Two tubes in each wheel carrier of a patrol robot slide on fixed 15.875 mm posts; that makes 960 a year. Measured from the carrier's top face, each passes through a 33 mm bore 50 mm deep, and holds at both ends a ball bush (28.575 mm outside, 38.1 mm long) with a scraper ring of the same diameter, 6.35 mm long, outside it. A steel washer, 35 mm across and 1.52 mm thick, must lie on top with its upper face at +4 mm, under a spring of 34 mm; the bed lies at -180 mm with a 12 mm rubber ring on it, which the tube may meet only after 10 mm of downward travel. Each bush takes 200 N sideways, three times that in a jolt, amid road spray.

The two bushes should stand as far apart as the room allows. The rubber ring and the travel leave 180 - 12 - 10 = 158 mm below the carrier's face, and the sleeve uses all of it. The bush centres then lie 108.6 mm apart.

It is turned from 6061 bar and bored from both ends. Each seat is 45 mm deep and takes bush and scraper, 44.45 mm together. Between the seats the bore narrows to 27 mm, so each bush has a shoulder.

The lower end hangs free: 600 N x 82 mm over 1,765 mm³ is 28 MPa. Outside, only the 50 mm in the carrier has the fitted diameter; below that it is 32.5 mm, so it enters easily.

A 39 mm flange sets the height. Its rim stands 2 mm above the washer, and centres both washer and spring.

The model, in OpenSCAD:

```openscad
// Guide sleeve.

$fn = 96;

CARRIER_Z = 239;
CARRIER_H = 50;
CARRIER_TOP = CARRIER_Z + CARRIER_H;
DROOP = 10;
SLEEVE_D = 33;
SLEEVE_CORE = 27;
SLEEVE_FLANGE_D = 39;
SLEEVE_FLANGE_T = 4;
BUSH_D = 28.575;
BUSH_DEPTH = 45;
SEAT_D = 35;
SEAT_T = 1.52;
SEAT_RIM = 2;
REBOUND_H = 12;
BED_Z = 109;
SLEEVE_Z = BED_Z + REBOUND_H + DROOP;

// Diameters and heights of a turned outline; a third number chamfers that corner.
function contour(points) = let (n = len(points)) [
    for (k = [0 : n - 1])
        let (p = points[k], d = p[0], z = p[1])
        each len(p) < 3
            ? [[d, z]]
            : [for (other = [points[(k + n - 1) % n], points[(k + 1) % n]])
                let (run = norm([(other[0] - d) / 2, other[1] - z]))
                [d + (other[0] - d) * p[2] / run, z + (other[1] - z) * p[2] / run]]
];

module half_section(points) {
    polygon([for (p = contour(points)) [p[0] / 2, p[1]]]);
}

SLEEVE_L = CARRIER_TOP - SLEEVE_Z;
SLEEVE_TOP = SLEEVE_FLANGE_T - SEAT_T;
SLEEVE_RIM = SLEEVE_FLANGE_T + SEAT_RIM;
BUSH_SEAT = BUSH_D + 0.02;
SLEEVE = [
    [SLEEVE_D - 0.5, -SLEEVE_L, 0.4],
    [SLEEVE_D - 0.5, -CARRIER_H - 1],
    [SLEEVE_D - 0.04, -CARRIER_H],
    [SLEEVE_D - 0.04, 0],
    [SLEEVE_FLANGE_D, 0, 0.3],
    [SLEEVE_FLANGE_D, SLEEVE_RIM, 0.3],
    [SEAT_D + 0.4, SLEEVE_RIM, 0.5],
    [SEAT_D + 0.4, SLEEVE_TOP],
    [BUSH_SEAT, SLEEVE_TOP, 0.4],
    [BUSH_SEAT, SLEEVE_TOP - BUSH_DEPTH],
    [SLEEVE_CORE, SLEEVE_TOP - BUSH_DEPTH],
    [SLEEVE_CORE, BUSH_DEPTH - SLEEVE_L],
    [BUSH_SEAT, BUSH_DEPTH - SLEEVE_L],
    [BUSH_SEAT, -SLEEVE_L, 0.4]
];

rotate_extrude() half_section(SLEEVE);
```
